A feed pushing robot has a round skirt that splits into two halves, and this piece is the strong lower edge of one half. Heights are from the floor, radii from the skirt's axis, angles from one seam. A 2.3 mm cone sheet stands on its top at height 84, at radius 531 to 533.5. Outside, five 16 mm steel sleeves bear on it at radius 533.5, height 56.5 and 18, 54, 90, 126 and 162°; M8 screws through them hold a rubber strip and a band, and no one can reach behind with a spanner. At each seam a tapped strap lies behind it and takes an M8 screw, through one more such sleeve, at height 56.5 and 1.74° from the seam; the welded halves may sit 1 mm off. A flat ring meets its inside; stay above height 25. Feed pushes inward with up to 1500 N at any point, in wet, acid dirt. We need 600 a year.

The piece has to hold five screws from one side and spread a 1500 N push, so it is a half ring of 7.94 mm S235. That thickness gives an M8 thread 7.94 / 1.25 = 6 turns, so no nuts are needed behind it. A 3 mm strip would give two.

It is laser-cut as a flat strip, rolled to an outer radius of 533.5 mm, then drilled and tapped. It runs from 29 to 84 mm above the floor, which puts the screws at 56.5 in the middle of its height. The cone sheet stands on its top edge and is welded there.

The hole near each end is 11 mm for an M8 screw. That leaves 1.5 mm of play all round, so halves that warp a little in welding still screw together without fitting. Each end stops 0.06° short of the seam, about 0.6 mm. It is powder coated with its half of the skirt.

CAD program (OpenSCAD, mm):

```openscad
// Skirt hoop.

$fn = 96;

G11 = 3.04;
P8 = 7.94;
BAND_R = 540;
BAND_Z = 29;
BAND_H = 55;
SLEEVE_L = 3.5;
HOOP_R = BAND_R - G11 - SLEEVE_L;
HOOP_T = P8;
SEAM_GAP = 0.06;
BAND_SCREW_Z = BAND_Z + BAND_H / 2;
BAND_SCREW_ANGLES = [18 : 36 : 162];
SPLICE_PITCH = 32;
SEAM_HOLE = 11;  // play for the welded halves, under the sleeves of the seams' screws

HOOP_HOLE_TURN = SPLICE_PITCH / 2 / (HOOP_R - HOOP_T) * 180 / PI;
SEAM_ANGLES = [HOOP_HOLE_TURN, 180 - HOOP_HOLE_TURN];
d = 8;
eps = 1;

module half_ring(inner, outer, z, height) {
    rotate([0, 0, SEAM_GAP])
        rotate_extrude(angle = 180 - 2 * SEAM_GAP, $fn = 960)
            translate([inner, z])
                square([outer - inner, height]);
}

// A place on a round wall: z outward, x along the wall.
module radial(angle, r, z) {
    rotate([0, 0, angle])
        translate([r, 0, z])
            rotate([90, 0, 90])
                children();
}

// Holes through the hoop's wall at each angle.
module bore(angles, d) {
    for (a = angles)
        radial(a, HOOP_R - HOOP_T - eps, BAND_SCREW_Z)
            cylinder(d = d, h = HOOP_T + 2 * eps);
}

difference() {
    half_ring(HOOP_R - HOOP_T, HOOP_R, BAND_Z, BAND_H);
    bore(BAND_SCREW_ANGLES, d);
    bore(SEAM_ANGLES, SEAM_HOLE);
}
```
